- Covers the hydraulic cylinder of a folding support leg from falling rubble. 600 needed a year.
- Datum: the guard's hinge axis, with x outward and y up, leg lowered.
- Two cheek plates, 124 mm apart inside, carry this part on the hinge; they are cut to follow it.
- Cylinder: base pin at (163, -60), 73 mm tube falling outward at 30°, hose fittings on its upper side.
- The leg's flat top, 110 mm wide, starts at (404, -99) and falls outward at 34°. The free end rests there and slides along it as the leg folds up.
- When the guard stands upright it meets a fixed stop. The stop's face is 24 mm inboard of the axis, and reaches from 16 to 40 mm above it.

Falling rubble calls for a plain, tough cover that can be beaten straight again, so this is 3 mm mild steel, laser-cut and bent once. It is 124 mm wide, to fit between the cheeks, and is welded to them and painted.

The first flat lies with its outer face 24 mm above the hinge axis, from x = 24 to 268. Turned upright, that same face comes to 24 mm inboard and lands flat on the stop.

From the bend the sheet falls at about 40° to (442, -121). This is some 6° steeper than the leg's top, so only the end edge touches and slides. The flat passes about 80 mm over the cylinder's base pin, which leaves room for the tube and its fittings. The inside bend radius is 4 mm.

CAD program (build123d, mm):

```python
"""Leg guard back. x points outward and y up; the guard's hinge axis lies at (42, 508), not at the origin."""

import cmath
import math
from build123d import *

BEND_R = {2: 2, 3: 4, 5: 10, 8: 12}  # inside bend radius for each thickness
GUARD_GAP = 124
GUARD_T = 3
GUARD_BACK = [(66, 532), (310, 532), (484, 387.4)]


def ahead(start, angle, along, across=0):
    """The point that lies along and across a line which leaves start at angle."""
    point = complex(*start) + complex(along, across) * cmath.rect(1, math.radians(angle))
    return point.real, point.imag


def heading(a, b):
    return math.degrees(math.atan2(b[1] - a[1], b[0] - a[0]))


def outline(*corners):
    """A face through corners, anticlockwise: (x, y) is sharp, (x, y, r) rounded, ((x, y), r) a lobe round that centre."""
    nodes = [(Vector(c[0]), c[1], 0) if isinstance(c[0], tuple) else (Vector(c[:2]), 0, sum(c[2:])) for c in corners]
    sides, arcs = [], []
    for (a, lobe_a, _), (b, lobe_b, _) in zip(nodes, nodes[1:] + nodes[:1]):
        way = (b - a).normalized().rotate(Axis.Z, math.degrees(math.asin((lobe_a - lobe_b) / (b - a).length)))
        out = Vector(way.Y, -way.X)
        sides.append([a + out * lobe_a, b + out * lobe_b, way])
    for (_, lobe, radius), before, after in zip(nodes, sides[-1:] + sides, sides):
        back = radius * math.tan(math.radians(before[2].get_angle(after[2])) / 2) if radius else 0
        before[1], after[0] = before[1] - before[2] * back, after[0] + after[2] * back
        arcs.append([Edge.make_tangent_arc(before[1], before[2], after[0])] if lobe or radius else [])
    face = Face(Wire([edge for arc, (a, b, _) in zip(arcs, sides) for edge in (*arc, Edge.make_line(a, b))]))
    return face if face.normal_at().Z > 0 else -face


def folded(points, t):
    """The section of a bent sheet. One face runs through points, and the metal lies to its left."""
    angles = [heading(a, b) for a, b in zip(points, points[1:])]
    near, far = [points[0]], [ahead(points[0], angles[0], 0, t)]
    for point, before, after in zip(points[1:], angles, angles[1:]):
        turn = (after - before + 180) % 360 - 180
        near.append((*point, BEND_R[t] + t * (turn > 0)))
        far.append((*ahead(point, before, -t * math.tan(math.radians(turn / 2)), t), BEND_R[t] + t * (turn < 0)))
    return outline(*near, points[-1], ahead(points[-1], angles[-1], 0, t), *far[::-1])


with BuildPart() as back:
    with BuildSketch():
        add(folded(GUARD_BACK[::-1], GUARD_T))
    extrude(amount=GUARD_GAP / 2, both=True)

result = back.part
```
